A robot's lifting shaft needs a fixed stop near each end, in case it overruns. Each stop is made of two like halves, closed round the shaft after it has been put through its nuts. Design one half.

- Shaft 20 mm, hardened, with a helical ball track of 20 mm lead, four lengthwise spline grooves 2.4 mm wide, and a groove round it 3.1 mm wide and 17.9 mm across at its bottom.
- The stop strikes a rubbery ring, 38 mm outside and 22 mm inside. The blow is estimated at 11 kN along the shaft.
- One stop sinks into a smooth well of 40 mm bore and must not touch it.
- It must come off with a hex key, for changing the shaft.
- Bare metal near hands; indoors.
- 4,000 halves a year.

Clamping alone won't hold. Two M3 screws at about 2.5 kN each press the halves on with 5 kN, and at a friction of 0.15 that resists some 1.5 kN, not 11 kN. So a rib 3 mm wide, with an 18 mm bore, sits in the shaft's groove and takes the blow. Its bearing area is about 43 mm², allowing for the split, the shaft's spline grooves and its ball track, which is taken as a single one 3 mm wide and cuts away some 8 mm². That means roughly 255 MPa, above the yield of soft 303 at about 240 MPa, so the rib will take a slight set in a full-speed hit, and both halves must be changed after one.

The collar is 36 mm across, which leaves 2 mm all round in the well, and 9 mm thick. Each half has a sunk screw seat at one end and an M3 thread at the other, so two of the same piece close on each other. A 1 mm gap between them lets the screws clamp.

A ring is turned with its rib, notched and tapped, then milled down to the split face. Stainless needs no coating that a blow could chip.

The part in FreeCAD (millimetres):

```python
"""Stop collar. One of a collar's two like halves: a screw's seat at one end, a thread at the other."""

import FreeCAD as App
import Part
from FreeCAD import Vector

LEAD_IN = 0.5
CLEAR = {2: 2.4, 3: 3.4, 4: 4.5, 5: 5.5, 6: 6.6, 8: 9}
COUNTERBORE = {3: 6, 4: 7.5, 5: 9.5, 6: 11, 8: 14}

SHAFT_D = 20
COLLAR_D = 36
COLLAR_T = 9
COLLAR_GAP = 1
COLLAR_SCREW_X = 13.6
COLLAR_SEAT_Y = -4
COLLAR_RIB = (18, 3)


def turned(*profile):
    """A body of revolution about z, from (diameter, height) corners."""
    points = [Vector(d / 2, 0, z) for d, z in profile]
    face = Part.Face(Part.makePolygon(points + points[:1]))
    return face.revolve(Vector(0, 0, 0), Vector(0, 0, 1), 360)


RIB_Z = ((COLLAR_T - COLLAR_RIB[1]) / 2, (COLLAR_T + COLLAR_RIB[1]) / 2)

# Ring with chamfered rims and a rib inside the bore
collar = turned(
    (COLLAR_D - 2 * LEAD_IN, 0),
    (COLLAR_D, LEAD_IN),
    (COLLAR_D, COLLAR_T - LEAD_IN),
    (COLLAR_D - 2 * LEAD_IN, COLLAR_T),
    (SHAFT_D + 2 * LEAD_IN, COLLAR_T),
    (SHAFT_D, COLLAR_T - LEAD_IN),
    (SHAFT_D, RIB_Z[1]),
    (COLLAR_RIB[0], RIB_Z[1]),
    (COLLAR_RIB[0], RIB_Z[0]),
    (SHAFT_D, RIB_Z[0]),
    (SHAFT_D, LEAD_IN),
    (SHAFT_D + 2 * LEAD_IN, 0),
)

# Keep the half on the -y side of the gap
half = Part.makeBox(2 * COLLAR_D, COLLAR_D, COLLAR_T + 2,
                    Vector(-COLLAR_D, -COLLAR_D - COLLAR_GAP / 2, -1))
collar = collar.common(half)

# Screw's seat, open to the outside
mid = COLLAR_T / 2
r = COUNTERBORE[3] / 2
low = Vector(COLLAR_SCREW_X, COLLAR_SEAT_Y, mid - r)
high = Vector(COLLAR_SCREW_X, COLLAR_SEAT_Y, mid + r)
low_end = low + Vector(COLLAR_D, 0, 0)
high_end = high + Vector(COLLAR_D, 0, 0)
seat = Part.Wire([
    Part.Arc(low, Vector(COLLAR_SCREW_X - r, COLLAR_SEAT_Y, mid), high).toShape(),
    Part.LineSegment(high, high_end).toShape(),
    Part.LineSegment(high_end, low_end).toShape(),
    Part.LineSegment(low_end, low).toShape(),
])
collar = collar.cut(Part.Face(seat).extrude(Vector(0, -COLLAR_D, 0)))

# Clearance hole at one end, thread's hole at the other
collar = collar.cut(Part.makeCylinder(CLEAR[3] / 2, -COLLAR_SEAT_Y,
                                      Vector(COLLAR_SCREW_X, COLLAR_SEAT_Y, mid), Vector(0, 1, 0)))
collar = collar.cut(Part.makeCylinder(3 / 2, COLLAR_D,
                                      Vector(-COLLAR_SCREW_X, 0, mid), Vector(0, -1, 0)))

result = collar
Part.show(result)
```
